A check valve's poppet slides on an 11.9 mm stem through a fixed guide plate, 4 mm thick with a 17.2 mm hole. Design the bush between them. Measured from the plate's upstream face, the shut poppet has a 17 mm shoulder 36.6 mm upstream, which must be stopped after 18 mm of travel. Its spring, 18.2 mm inside and 21 outside, starts 39.6 mm upstream and needs 37.6 mm of length; it pushes on the bush with 10 N shut and 26 N open. The stem's end reaches 10 mm past this face when shut and 28 mm when open. The bush runs without grease in 25% glycol at up to 66 °C, and must come out for replacement. Yearly number: 400.

PTFE slides on steel without grease and is untouched by glycol, and the loads are small enough for it. I turn the bush from bar.

A 24 mm collar, 2 mm thick, rests on the upstream face. It gives the spring its 37.6 mm and takes the thrust: 26 N over about 220 mm² is 0.12 MPa, too little to make PTFE creep noticeably. The circlip on the other side, in a 16.2 mm groove 4.2 mm from the face, only keeps the bush from backing out, with 0.2 mm of play on the plate.

Upstream, a 17 mm nose stands inside the spring and ends 18.6 mm from the plate, which stops the shoulder after 36.6 - 18.6 = 18 mm. The 12 mm bore runs on to 14 mm past the face, so a shut poppet still has 29 mm of stem guided.

The model, in CadQuery:

```python
"""Guide bush."""

import cadquery as cq

GAP = 1.6
CHECK_L = 56
CHECK_SEAT = 20
HEAD_T = 8
LIFT = 18
POPPET_STEM = 12
GUIDE_T = 4
GUIDE_DEEP = 14
GUIDE_BUSH = 17
COLLAR_T = 2
GUIDE_AT = CHECK_L + GAP + GUIDE_DEEP - GUIDE_T
CLIP_GROOVE, CLIP_AT = (16.2, 1.1), GUIDE_T + 0.2


def turned(profile):
    """An (r, z) profile revolved."""
    return cq.Workplane("XZ").polyline(profile).close().revolve(360, (0, 0, 0), (0, 1, 0))


def guide_bush_profile():
    """Collar and circlip hold it square in the guide; the collar seats the spring, and the nose stops the poppet."""
    nose, r = CHECK_SEAT + HEAD_T + 3 + LIFT - GUIDE_AT, GUIDE_BUSH / 2
    floor, far = CLIP_GROOVE[0] / 2, CLIP_AT + CLIP_GROOVE[1]
    return [(POPPET_STEM / 2, nose), (r, nose), (r, -COLLAR_T), (12, -COLLAR_T), (12, 0), (r, 0),
            (r, CLIP_AT), (floor, CLIP_AT), (floor, far), (r, far), (r, 14), (POPPET_STEM / 2, 14)]


result = turned(guide_bush_profile())
```
